An axle bridge hangs below a vehicle's deck on two 16 mm pins, one at each side, and this part carries one pin. From the pin's axis, the 6 mm steel deck has its underside 45 mm above, with two 9 mm holes 46 mm apart, centred over the pin and 11.2 mm out from the bridge's side plate. The pin turns by 1.5 degrees each way in a flanged bush, 18 mm outside and 11 mm long behind its 1 mm flange. There are 47 mm along the pin between the bridge's side plate and the deck's edge. The part takes 2.1 kN upward in travel and 1.7 kN downward when a load is held out sideways. Yearly need: 240.

The forces are small, but the part needs a bored seat one way and threads at right angles to it. A milled block of 6061-T6 gives both without welding. It is 20 mm thick, so the 11 mm bush sits fully inside and the top face has room for M8 threads.

The bush takes the wear, and its pressure on the aluminium is low: 2,100 / (18 x 11) = 11 MPa.

Two M8 threads, 16 mm deep, meet the deck's holes. Two diameters of depth suit aluminium, and each screw holds only 0.85 kN of the downward pull. They stand 23 mm either side of the pin and end well above the bush's bore.

The block is 70 mm wide at the deck for the screws and tapers to 44 at the foot, where 13 mm of metal remains below the bore. The bore's mouths are chamfered for pressing the bush in.

The model, in CadQuery:

```python
"""Hanger. Carries one pin of a bridge under the axle deck.

Origin: the pin's axis, on one face of the block; y points up to the deck, z along the pin.
AXLE_DECK_Z and ROCK_Z are the heights of the deck's underside and of the pin above the floor.
"""

from math import radians, tan
import cadquery as cq

AXLE_DECK_Z = 165
ROCK_Z = 120
HANGER_W, HANGER_T, HANGER_FOOT, HANGER_PITCH = 70, 20, 22, 46
BUSH_D = 18
PITCH = {3: 0.5, 4: 0.7, 5: 0.8, 6: 1, 8: 1.25, 10: 1.5, 12: 1.75}


def drilled_depth(size, depth):
    """A blind hole is drilled three pitches deeper than its thread, a short one two."""
    return depth + (3 if depth > 1.5 * size else 2) * PITCH[size]


def tapped(size, depth):
    core, deep = (size - PITCH[size]) / 2, drilled_depth(size, depth)
    return (
        cq.Workplane("XY")
        .polyline([
            (0, 0),
            (size / 2, 0),
            (size / 2, -depth),
            (core, -depth),
            (core, -deep),
            (0, -deep - core * tan(radians(20))),
        ])
        .close()
        .revolve(360, (0, 0), (0, 1))
    )


top = AXLE_DECK_Z - ROCK_Z
hanger = (
    cq.Workplane("XY")
    .polyline([
        (HANGER_FOOT, -HANGER_FOOT),
        (HANGER_W / 2, top - 28),
        (HANGER_W / 2, top),
        (-HANGER_W / 2, top),
        (-HANGER_W / 2, top - 28),
        (-HANGER_FOOT, -HANGER_FOOT),
    ])
    .close()
    .extrude(HANGER_T)
    .edges("|Z").edges("<<Y[1]").fillet(10)
    .edges("|Z").edges("<Y").fillet(12)
    .faces(">Z").workplane(origin=(0, 0, 0)).hole(BUSH_D)
    .edges(cq.selectors.RadiusNthSelector(0)).chamfer(0.5)
)

screw_hole = tapped(8, 16)
for side in (-1, 1):
    hanger = hanger.cut(screw_hole.translate((side * HANGER_PITCH / 2, top, HANGER_T / 2)))

result = hanger
```
